A steering shaft's tube passes a car's bulkhead and needs a cover that also carries three fittings, 200,000 a year. All positions are from the upper joint's centre. The steel tube tapers from 28 mm at 110 to 24 mm at 123, and stays 24 mm to 279.5, except for a notch 23.3 mm across from 247.7 to 250.7. A hard ring with a 28.3 mm bore sits at 173 to 179 mm and a rubber ring with a 26.8 mm bore at 188 to 198; both go on over the end nearer the joint. A rubber boot snaps over the far end, which must be at 278.5 mm: its inner groove is 32 mm across and 2 mm wide, behind a 29.6 mm mouth. The cover slides on from the tube's far end and sees splash, salt and 80 °C.

One injection moulding in PA6 covers the steel and holds all three fittings.

- The bore is made by two cores that meet at a bead, with 0.5 degrees of draft each way. A drafted bore cannot grip a straight tube, so six ribs, 1.2 mm wide, stand 0.15 mm into the tube and crush to fit.
- The bead is 0.3 mm high and snaps into the tube's notch. Its sloped side rides up over the tube and its square side holds.
- The body is 29 mm across. Two grooves, 0.5 mm deep, hold the rings. The first leaves the hard ring 0.3 mm of end play.
- The end nearer the joint tapers to 27.8 mm, to lead the rings on.
- The flange is 32.5 mm across and 2 mm thick, so the boot's groove grips it by 0.25 mm a side.
- Four low ribs run along the outside up to the flange.

The part in CadQuery (millimetres):

```python
"""Sleeve, along x from its end nearer the joint. That end, x = 0, sits 122 mm from the joint's centre."""

from math import radians, tan
import cadquery as cq

NECK_D = 24
SNAP_PLAY = 0.3
SLEEVE_L = 156.5
SLEEVE_D = 29
FLANGE_D = 32.5
FLANGE_T = 2
RIBS, RIB_START, RIB_H, RIB_R = 4, 102, 0.7, 3
RING_X = 51
RING_W = 6
SEAL_RING_X = 66
SEAL_RING_W = 10
GROOVE_D = 28
BEAD_X = 126
BEAD_W = 2.7
BEAD_H = 0.3
DRAFT, CRUSH_RIBS, CRUSH_W, CRUSH = 0.5, 6, 1.2, 0.15  # ribs in the drafted bore grip the tube


def turned(profile):
    """An (x, radius) profile revolved about x."""
    return cq.Workplane("XY").polyline(profile).close().revolve(360, (0, 0, 0), (1, 0, 0))


def sleeve_bore():
    """It opens both ways from the bead, and the crush ribs stand in it."""
    waist, bead, slope = NECK_D / 2 + 0.05, NECK_D / 2 - BEAD_H, tan(radians(DRAFT))
    bore = turned([(0, 0), (0, waist + BEAD_X * slope), (BEAD_X, waist), (BEAD_X + BEAD_H, bead + 0.05), (BEAD_X + BEAD_W, bead), (BEAD_X + BEAD_W, waist),
                   (SLEEVE_L, waist + (SLEEVE_L - BEAD_X) * slope), (SLEEVE_L, 0)])
    crush_rib = (
        cq.Workplane("XY")
        .polyline([(0, SLEEVE_D / 2), (8, NECK_D / 2 - CRUSH), (SLEEVE_L, NECK_D / 2 - CRUSH), (SLEEVE_L, SLEEVE_D / 2)])
        .close()
        .extrude(CRUSH_W / 2, both=True)
    )
    for k in range(CRUSH_RIBS):
        bore = bore.cut(crush_rib.rotate((0, 0, 0), (1, 0, 0), 360 * k / CRUSH_RIBS))
    return bore


r, flange = SLEEVE_D / 2, SLEEVE_L - FLANGE_T
grooves = [p for x, w in ((RING_X - SNAP_PLAY, RING_W + SNAP_PLAY), (SEAL_RING_X, SEAL_RING_W)) for p in ((x, r), (x, GROOVE_D / 2), (x + w, GROOVE_D / 2), (x + w, r))]
rib = turned([(RIB_START, 0), (RIB_START, RIB_R - RIB_H - 0.2), (RIB_START + 4, RIB_R), (flange + 0.5, RIB_R), (flange + 0.5, 0)])
rib = rib.translate((0, 0, r + RIB_H - RIB_R))

sleeve = turned([(0, 0), (0, r - 0.6), (5, r), *grooves, (flange, r), (flange + 0.4, FLANGE_D / 2),
                 (SLEEVE_L - 0.4, FLANGE_D / 2), (SLEEVE_L, r), (SLEEVE_L, 0)])
for k in range(RIBS):
    sleeve = sleeve.union(rib.rotate((0, 0, 0), (1, 0, 0), 360 * k / RIBS))

result = sleeve.cut(sleeve_bore())
```
